A spring closes a robot's clamping arm by pulling on a lever at the end of the arm's shaft. Design that lever.

- At the shaft: a steel hub with a spigot of 19 mm diameter, 4 mm long, to be joined for good.
- At 68 mm from the shaft's axis: a steel pin with a tail of 8 mm diameter, 4 mm long, also joined for good.
- The spring's eye sits on the pin, 12 mm out from the lever's outer face. It pulls with up to 800 N, nearly square to the lever and in a plane parallel to it.
- The load comes and goes with every tree, in rain and mud.
- 1,500 a year.

Both spigots are 4 mm long, so a flat 4 mm plate takes them flush and can be welded round their ends. S355 welds easily, and a laser cuts outline and holes in one go; zinc plating follows after welding.

The outline is a teardrop, with a 15 mm radius round the hub and 10 mm round the pin, because the bending grows toward the shaft. The holes are 0.1 mm over the spigots. There is also a 5 mm hole, 46 mm along.

The spring pulls 14 mm beside the plate's middle, so it twists the plate as well: 800 N × 14 mm = 11 N m. The section at the 5 mm hole is the weakest. Twist gives at most 150 MPa of shear there and bending about 50 MPa, together some 265 MPa, against a yield of 355 MPa.

The model, in FreeCAD:

```python
"""Arm crank."""

import math

import FreeCAD as App
import Part
from FreeCAD import Vector

SPACER_L = 8
PIVOT_HUB = (22, SPACER_L, 19)  # of the arm crank: outside, length, spigot
CRANK_T = 4
PIN_NECK = 8
ARM_CRANK = 68
ARM_CRANK_ENDS = (15, 10)
ARM_CRANK_HOLE = (46, 5)


def sin(degrees):
    return math.sin(math.radians(degrees))


def cos(degrees):
    return math.cos(math.radians(degrees))


def teardrop(r0, r1, length):
    """The outline round a circle at the origin and another along x."""
    lean = math.degrees(math.asin((r0 - r1) / length))
    a, b = Vector(r0 * sin(lean), r0 * cos(lean), 0), Vector(length + r1 * sin(lean), r1 * cos(lean), 0)
    c, d = Vector(b.x, -b.y, 0), Vector(a.x, -a.y, 0)
    return Part.Face(Part.Wire([
        Part.LineSegment(d, c).toShape(),
        Part.Arc(c, Vector(length + r1, 0, 0), b).toShape(),
        Part.LineSegment(b, a).toShape(),
        Part.Arc(a, Vector(-r0, 0, 0), d).toShape(),
    ]))


Z = Vector(0, 0, 1)


def crank_face(ends, length, first):
    """A plate with the hole first at its origin, and a hole for a spring pin at its other end."""
    pin_hole = disc(PIN_NECK + 0.1, length)
    return teardrop(*ends, length).cut(first + [pin_hole]).Faces[0]


def disc(d, x=0):
    return Part.Face(Part.Wire(Part.Circle(Vector(x, 0, 0), Z, d / 2).toShape()))


def arm_crank_face():
    along, d = ARM_CRANK_HOLE
    return crank_face(ARM_CRANK_ENDS, ARM_CRANK, [disc(PIVOT_HUB[2] + 0.1), disc(d, along)])


face = arm_crank_face()
thick = CRANK_T

result = face.extrude(Z * thick)
Part.show(result)
```
